Two of these per brace, one on each side of the shank, tie the calf cuff to the height slides; 240 a year. Datum: the ankle axis on the part's centre line; x forward, y up, mm.
- A sleeve spans y=141 to 233, with a lane 18.5 wide for this part. It is open to view from y=167 to 207. Its M3 screws come in from outside at (0,145.5), (-4,162.5), (0,211.5) and (0,228.5).
- Two latch plungers work through this part at (0,154) and (1,220). Their 8.9 mm flanges reach 1.5 into this part when latched, of which a chamfer takes 0.4 on the upper one, and must be guided here, and each passes 400 N.
- The calf cuff's block, 44 high, sits at y=264 and has one M4 screw.
- A knee bar slides against the inner face. Its lower end stands at y=160.5 to 210.5, in steps of 10, and the therapist wants to compare the two sides.
- Bending fore and aft: up to 16.5 N m.
- Sweat and disinfectant.

A flat bar is enough, laser-cut from 5 mm aluminium 6061-T6. Threads and plunger guides are finished in a jig, so that they line up with the sleeve. Bare aluminium pits in sweat, first round the steel screws, so the bar is anodised and sealed after the jig work, 10 µm thick. That narrows the bores by about 0.01 mm, which the plungers' 0.1 mm of play allows, and the threads by about 0.02 mm on the pitch diameter, which the screws' own clearance takes up.

It is 18 mm wide, to slide into the 18.5 mm lane, and runs from the sleeve's lower end at y = 141 to y = 292. The upper end is rounded.

The plungers run in 9 mm bores. The upper flange, less its chamfer, bears there with 400/(8.9 x 1.1) = 41 MPa. The upper bore is also the weakest section in bending: there, 1 mm off centre, 16.5 N m over 204 mm³ is 81 MPa, against a yield of about 275. The 3 mm holes at x = -4 leave 217 mm³. The sleeve and block screws thread straight into the bar, which saves nuts on the side toward the leg.

Five 3 mm sight holes lie in the open stretch: one at (-4,172), and four on the centre line at y = 177, 187, 197 and 203. The knee bar covers them one after another as it goes in, and each of its six settings covers a different number, from all five at 160.5 to none at 210.5. The holes at 177, 187 and 197 alone would not do: at 160.5 and 170.5 all three are covered, and at 200.5 and 210.5 none is, so there one side could stand 10 mm off the other unseen.

The lowest and the highest hole keep clear of the latch caps, which overhang the open stretch as far as y = 169 and 205. The lowest stands off the centre line because the knee bar's end is stepped: behind x = -2 it ends 4 mm higher, and so leaves this hole open at 170.5. On the centre line less than 1.5 mm would show between cap and knee bar. At 200.5 the highest hole shows the knee bar's sloping tip, which still fills it.

The model, in CadQuery:

```python
"""Calf upright. Flat: x forward, y up from the ankle axis. Anodised after the jig work."""

import cadquery as cq

CALF_UP = 264  # ankle axis to calf band
BAR_W, BAR_T = 18, 5
BAR_PAST = 28  # an upright's round end above its band
LATCH_LEN = 26
FLANGE_BORE = 9
LATCH_SCREW = 8.5  # the housing's screws, each side of the plunger
LOW_LATCH, HIGH_LATCH = 154, 220  # above the ankle axis
KEY_AHEAD = 1  # the knee latches and their holes lie forward, so the thigh module doesn't latch back to front
KNEE_STOP = (-4, LOW_LATCH + LATCH_SCREW)  # this screw of the sleeve is longer, and meets a step in the knee bar's end
SIGHT_HOLES, SIGHT_D = [(-4, 172), (0, 177), (0, 187), (0, 197), (0, 203)], 3  # clear of the latch caps; each setting of the knee bar covers a different number
SLEEVE_FROM = LOW_LATCH - LATCH_LEN / 2
SHANK_BORES = [(KEY_AHEAD, HIGH_LATCH), (0, LOW_LATCH)]  # forward, and up from the ankle axis
SLEEVE_SCREWS = [(0, LOW_LATCH - LATCH_SCREW), (0, HIGH_LATCH - LATCH_SCREW), (0, HIGH_LATCH + LATCH_SCREW), KNEE_STOP]
CALF_TAPS = [((0, CALF_UP), 4), *((point, 3) for point in SLEEVE_SCREWS)]

bar = (
    cq.Workplane("XY", origin=(0, SLEEVE_FROM, 0))
    .box(BAR_W, CALF_UP + BAR_PAST - SLEEVE_FROM, BAR_T, centered=(True, False, False))
    .edges("|Z").edges(">Y").fillet(BAR_W / 2 - 1)
)
for point, d in [*CALF_TAPS, *((point, SIGHT_D) for point in SIGHT_HOLES), *((point, FLANGE_BORE) for point in SHANK_BORES)]:
    bar = bar.faces(">Z").workplane(origin=(0, 0, 0)).pushPoints([point]).hole(d)

result = bar
```
